Please design the former for a brake magnet's coil. It goes into a ring groove in steel, 64 mm inside, 90 outside and 20 deep, and is potted there.

It has to take 800 turns of 0.425 mm enamelled wire. They build up 10.7 mm high in 23 layers if each layer has about 16 mm of length, and a turn of tape follows. Both leads leave through the groove's floor, in a 5 mm hole at radius 38.5. The former must keep the winding off the steel at 24 V.

The coil can reach 130 °C. 4,000 a year.

The groove is tight for 800 turns, so the walls must be thin: 1 mm at the core and at the rims of the cheeks. Glass-filled PA6 in a flame-retardant grade moulds that thin and stands 130 °C, and 4,000 a year pays for the tool.

The former is 64.4 mm inside, 89.6 outside and 19 long. That leaves about 0.2 mm round it in the groove and 1 mm along it for resin. The winding room is 11.6 high, which leaves 0.9 over the wire for the tape.

Two slides form that room and draw out sideways, so the cheeks open outward by 2 degrees. They are 1.4 thick at the root, and 16.2 mm is left there for the first layer. The bore has a slight taper for the core. A 5 mm hole in the rear cheek meets the one in the steel.

With the hole alone, the leads have no proper way to it. The start of the wire lies 2.8 mm inside the hole's edge, and layers of 16 mm leave only 0.2 to 0.4 mm beside them there for a wire that is 0.47 thick with its enamel; the end lies 2.9 mm outside the hole, which is then behind finished layers, and the 0.2 mm round the rim is too little to pass it outside. So the rear cheek has a slot 2 mm wide, right through its thickness, from the core through the hole to the rim. Each lead lies in it in a thin sleeve, at most 0.9 mm outside, which keeps it off the steel; the cheek is nowhere thinner than 1 mm, so the sleeve fits within it.

CAD program (build123d, mm):

```python
"""Brake bobbin."""

from math import cos, radians, sin, tan
from build123d import *

GROOVE_ID = 64
GROOVE_OD = 90
LEAD_R, LEAD_ANGLE, LEAD_HOLE_D, LEAD_SLOT_W = 38.5, 210, 5, 2
BOBBIN_L, BOBBIN_T, BOBBIN_PLAY = 19, 1, 0.4


def polar(r, angle):
    return r * cos(radians(angle)), r * sin(radians(angle))


def rise(length, angle):
    return length * tan(radians(angle))


def half_section(*points):
    """Half section of a round piece through (r, z); a third number rounds that corner."""
    with BuildSketch(Plane.XZ) as section:
        Polygon(*[p[:2] for p in points], align=None)
        for r, z, radius in (p for p in points if len(p) == 3):
            fillet(section.vertices().sort_by_distance((r, z, 0))[0], radius)
    return section.sketch


LEAD_HOLE = polar(LEAD_R, LEAD_ANGLE)
BOBBIN_R0, BOBBIN_R1 = (GROOVE_ID + BOBBIN_PLAY) / 2, (GROOVE_OD - BOBBIN_PLAY) / 2


def winding_section(outer_r):
    """The room between the bobbin's cheeks, which open outward."""
    inner_r = BOBBIN_R0 + BOBBIN_T
    root = BOBBIN_T + rise(BOBBIN_R1 - inner_r, 2)
    rim = root - rise(outer_r - inner_r, 2)
    return half_section((inner_r, root), (outer_r, rim), (outer_r, BOBBIN_L - rim), (inner_r, BOBBIN_L - root))


with BuildPart() as bobbin:
    revolve(half_section((BOBBIN_R0 + 0.1, 0), (BOBBIN_R1, 0), (BOBBIN_R1, BOBBIN_L), (BOBBIN_R0 - 0.1, BOBBIN_L)), Axis.Z)
    revolve(winding_section(BOBBIN_R1), Axis.Z, mode=Mode.SUBTRACT)
    with Locations((*LEAD_HOLE, BOBBIN_L)):
        Hole(LEAD_HOLE_D / 2, 3)
    # slot for the sleeved leads, from the core through the hole to the rim
    with BuildSketch(Plane.XY.offset(BOBBIN_L)):
        with PolarLocations(0, 1, LEAD_ANGLE):
            Rectangle(GROOVE_OD / 2, LEAD_SLOT_W, align=(Align.MIN, Align.CENTER))
        Circle(BOBBIN_R0 + BOBBIN_T, mode=Mode.SUBTRACT)
    extrude(amount=-3, mode=Mode.SUBTRACT)

result = bobbin.part
```
